A robot's turret must not turn past its end stop, even if control fails at full speed. This bar stands upright on the fixed base and meets a steel block under the turret. Heights are from the floor. The base offers a vertical slot 25.6 mm wide, its floor 159.5 mm from the turning axis, with M6 threads at heights 110 and 124; the slot's sides end at height 153. The block sweeps past 160 to 171 mm from the axis and reaches down to height 186; the turret's underside is at 208. The bar must hold 2,400 N m of drive torque without giving way, and absorb one runaway of 280 J, after which it may be replaced. 400 are needed a year.

One runaway may use the part up, so I let it bend: a plain C45 bar absorbs the energy in little room and is cheap to renew. It is flat stock, 25.4 × 12.7 mm, milled to length and drilled.

It is 103 mm long, from height 103 to 206, which leaves 2 mm under the turret. The block pushes at about height 196, so the lever above the slot is 43 mm. The drive's torque gives 2,400 / 0.166 = 14.5 kN and 620 N m. On a plastic modulus of 12.7 × 25.4² / 4 = 2,048 mm³ that asks 303 MPa, which C45 holds, though its outer fibres may begin to yield. In a runaway the bar flows at about 440 MPa, or 900 N m, and 18° of bending takes 900 × 0.314 = 280 J. The push starts at 900 / 0.043 = 21 kN. As the bar leans away, only the block's lower edge still bears on it, 33 mm above the slot, and the push grows to about 900 / 0.033 = 27 kN.

The slot takes the side thrust. Two M6 screws with sunk heads only keep the bar in it.

The part in CadQuery (millimetres):

```python
"""Stop bar. The J1 stop: it holds the drive's peak torque, takes a run at full speed (280 J) by bending 18 degrees at 21 to 27 kN, and is then renewed.

It is drawn lying on its back: y runs up the bar from its lower end, which sits at height 103, and z = 0 is the face on the slot's floor, 159.5 from J1, the turret's axis.
"""

import cadquery as cq

CLEAR = {6: 6.6}
SINK = {6: 11}  # counterbores
BAR, BAR_SCREWS = (12.7, 25.4, 103), (7, 21)  # J1 stop bar: sizes, its screws from its lower end

bar = (
    cq.Workplane("XY")
    .box(BAR[1], BAR[2], BAR[0], centered=(True, False, False))
    .faces(">Z")
    .workplane(origin=(0, 0, 0))
    .pushPoints([(0, y) for y in BAR_SCREWS])
    .cboreHole(CLEAR[6], SINK[6], 6.5)
)

result = bar
```
